Design the rear half of a 10-inch touchscreen housing for a restaurant robot. Guests see it from the side. Datum: centre of the bezel's front face, z outward, y up.

The front bezel ends at z -8 with an outline of 238 × 188 mm and 13 mm corners. It has screw pilots of 1.7 mm, 6.4 deep, at x ±106, y ±84. The display lies in the bezel, its back at z -8, and must be held there. A hump on it, 56 mm square at y -40, reaches z -15, with a USB-C socket at y -42 facing back.

The housing bolts to a VESA 75 plate at z -19, centred at y -40, with M4 screws from behind. The plate has a 22 mm cable hole at y -42. A guest may press the top edge with 50 N. It is wiped with cleaner each day; 200 a year.

The shell needs a clean seam, thin ribs and many bosses, so I mould it in ABS with 2 mm walls, drafted for the pull. It is 11 mm deep, from the seam to the VESA plate, with a 6 mm rounded rear edge.

Four corner bosses have 2.6 mm holes and sunken 5.2 mm wells, so the screws into the bezel lie below the surface.

Four ribs, 1.1 mm thick at the tip, run from the back to z -8. They stiffen the panel and hold the display in the bezel. The inner pair at x ±33.2 passes outside the 56 mm hump.

The VESA bosses are 9 mm across with 5 mm holes for M4 inserts. A 50 N press at the top edge acts 96 mm above the upper pair, so the lower two share 50 × 96 / 75 = 64 N. The cable leaves through an 18 mm hole.

The model, in CadQuery:

```python
"""Screen back."""

import math
import cadquery as cq

SIDES = (1, -1)  # the robot's left, then its right
ENDS = (-1, 1)  # lower, then upper
TAPER = math.tan(math.radians(1))  # mouldings


def corners(x, y, cx=0, cy=0):
    """Four places, symmetric about a centre."""
    return [(cx + s * x, cy + e * y) for s in SIDES for e in ENDS]


SCREEN = (238, 188, 13)
SCREEN_SEAM = 8
SCREEN_DEPTH = 19
SCREEN_SCREWS, VESA, SCREEN_PLUG_Y = corners(106, 84), corners(37.5, 37.5, 0, -40), -42  # VESA 75
WALL = 2


def pegs(points, d, z, length, taper=0):
    """Round solids from z downwards; with taper their radius grows as they go."""
    start, way = cq.Vector(0, 0, z), cq.Vector(0, 0, -1)
    if taper:
        peg = cq.Solid.makeCone(d / 2, d / 2 + taper * length, length, start, way)
    else:
        peg = cq.Solid.makeCylinder(d / 2, length, start, way)
    return cq.Workplane("XY").pushPoints(points).eachpoint(peg)


def rounded_plan(w, l, r, z, inset=0):
    plan = cq.Sketch().rect(w - 2 * inset, l - 2 * inset).vertices().fillet(r - inset)
    return plan.moved(cq.Location(cq.Vector(0, 0, z)))


def drafted(first, second):
    """The solid between two like outlines."""
    return cq.Workplane("XY").placeSketch(first, second).loft(ruled=True)


def screen_half(inset, past=0):
    """From the seam to the back face, with a rounded edge."""
    seam, back = (
        rounded_plan(*SCREEN, z, inset - 2 * TAPER * (z + SCREEN_SEAM))
        for z in (-SCREEN_SEAM + past, -SCREEN_DEPTH + inset)
    )
    return drafted(seam, back).faces("<Z").edges().fillet(6 - inset)


# Four sunken screws, four inserts, a cable hole, and four ribs that stiffen it and hold the display in the bezel
deep = SCREEN_DEPTH - SCREEN_SEAM

hollow = (
    screen_half(WALL, 0.5)
    .cut(pegs(SCREEN_SCREWS, 8.4, -SCREEN_SEAM, deep, TAPER))
    .cut(pegs(VESA, 9, 7 - SCREEN_DEPTH, 7, TAPER))
)
for x, length in ((90, 120), (VESA[0][0] - 4.3, 170)):
    rib = drafted(*(rounded_plan(1.1, length, 0.4, -SCREEN_SEAM - d, -d * TAPER) for d in (0, deep)))
    for side in SIDES:
        hollow = hollow.cut(rib.translate((side * x, 0, 0)))

result = (
    screen_half(0)
    .cut(hollow)
    .cut(pegs(SCREEN_SCREWS, 2.6, -SCREEN_SEAM, WALL))
    .cut(pegs(SCREEN_SCREWS, 5.2, -SCREEN_SEAM - WALL, deep, TAPER))
    .cut(pegs(VESA, 5, 7 - SCREEN_DEPTH, 8))
    .cut(pegs([(0, SCREEN_PLUG_Y)], 18, WALL - SCREEN_DEPTH, 3, 0.1))
)
```
